This piece clamps a muffler's inlet pipe to the engine of a generator, 20,000 times a year.

Take the centre of the exhaust port as datum. The port is 22 mm across. Two M8 studs stand 26 mm above and below it and reach 16 mm out from the cylinder head. Between head and flange goes a steel gasket, 0.5 mm thick when tightened, which will be cut to your outline. The nuts are 13 mm across flats and 8 mm high, and need their full thread.

The pipe, 25.4 mm outside, is welded in square to the head and must end level with the gasket face. Shaking of the muffler brings a bending moment of 4.9 N m, in the plane of the studs. The joint runs hot and has to come apart for service.

Two studs in line suggest a long plate, here 42 x 76 mm with corners of 16 mm radius. It is stamped from 4.76 mm mild steel S235, which welds well to the pipe.

The studs leave at most 16 - 0.5 - 8 = 7.5 mm for the flange, so the nuts still get their full thread. The moment adds 4,900 / 52 = 94 N at a stud. At the weakest section, beside the pipe hole, 16.3 mm of width remains: 94 × 26 / 62 gives about 40 MPa.

The pipe hole is 25.7 mm, a close fit for welding. The stud holes are 9 mm, so the welded muffler can find its place. Even at a nut's corners, nearly 6 mm is left to the pipe for the weld.

A compound die cuts outline and holes together. The faces under gasket and nuts stay free of paint, which would burn away and loosen the joint.

The part in CadQuery (millimetres):

```python
"""Exhaust flange."""

import cadquery as cq

PORT_PITCH = 52
PIPE_D = 25.4
PIPE_FLANGE_T = 4.76

t = PIPE_FLANGE_T

result = (
    cq.Workplane("XY")
    .rect(42, PORT_PITCH + 24)
    .extrude(t)
    .edges("|Z")
    .fillet(16)
    .cut(cq.Workplane("XY").circle((PIPE_D + 0.3) / 2).extrude(t))
    .cut(
        cq.Workplane("XY")
        .pushPoints([(0, -PORT_PITCH / 2), (0, PORT_PITCH / 2)])
        .circle(9 / 2)
        .extrude(t)
    )
)
```
